The LED circuit of our floodlight is only 0.4 mm thick and needs a backing that spreads its heat and keeps it flat. Twenty-four LEDs give off about 5 W each. They stand on a 37 mm grid, five by five, with the centre empty; that centre is the datum.

The circuit is bonded to the front. Behind lies a soft heat pad on a flat seat 177.6 mm square with 3.8 mm corners. These pass through:

- M3 screws at (±18.5, ±18.5), (±55.5, ±55.5), (±73, ±18.5 and ±55.5) and (±18.5 and ±55.5, ±84.5);
- two 2 mm locating pegs per LED, 10.5 mm above and below its centre, which reach 1.7 mm below the circuit's front and mustn't touch the pad;
- a 12.5 mm wire sleeve at the centre.

We build 3,000 lights a year, one plate in each.

Spreading heat sideways calls for a good conductor, so the plate is nearly pure aluminium, 1050-H14, rather than a stronger alloy that conducts less. Nothing on it is formed, so it is laser cut from sheet and left bare for bonding.

It is 1.5 mm thick. With the 0.4 mm circuit that makes 1.9 mm, so the 1.7 mm pegs end 0.2 mm short of the heat pad.

The outline is 177 mm square, which leaves 0.3 mm to the seat's edge on every side. The 24 screw holes are 3.2 mm and the 48 peg holes 2.2 mm: the pegs locate the lens holders that they belong to, and the screws both place the plate on its seat and press it down. The outermost screw holes keep 2.4 mm of metal to the edge. A 13 mm hole in the middle clears the wire sleeve by 0.25 mm all round.

CAD program (CadQuery, mm):

```python
"""LED plate. The LED board's aluminium back, bonded to it all over with 0.1 of heat-conducting prepreg"""

import cadquery as cq

INNER = 85                                  # x and y of the centres of the corner radii
GROMMET_SLEEVE = (12.5, 8)
LED_PITCH = 37
PLATE_T = 1.5
LED_BOARD_HALF = 88.5
PEG = 2
PEG_AT = 10.5
PEG_HOLE, BOARD_WIRE_HOLE = PEG + 0.2, GROMMET_SLEEVE[0] + 0.5
LEDS = [(i * LED_PITCH, j * LED_PITCH) for j in range(-2, 3) for i in range(-2, 3) if i or j]
STANDOFFS = [(i * k * LED_PITCH, j * k * LED_PITCH) for k in (0.5, 1.5) for i in (-1, 1) for j in (-1, 1)]
BOARD_SCREWS = [at for k in (-1.5, -0.5, 0.5, 1.5) for i in (-1, 1) for at in ((i * 73, k * LED_PITCH), (k * LED_PITCH, i * 84.5))]   # round the rim
LED_HOLES = STANDOFFS + BOARD_SCREWS
BOARD_HOLE = 3.2


result = (
    cq.Workplane("XY")
    .rect(2 * LED_BOARD_HALF, 2 * LED_BOARD_HALF)
    .extrude(PLATE_T)
    .edges("|Z")
    .fillet(LED_BOARD_HALF - INNER)
    .faces(">Z")
    .workplane(origin=(0, 0, PLATE_T))
    .hole(BOARD_WIRE_HOLE)
    .pushPoints(LED_HOLES)
    .hole(BOARD_HOLE)
    .pushPoints([(x, y + i * PEG_AT) for x, y in LEDS for i in (-1, 1)])
    .hole(PEG_HOLE)
)
```
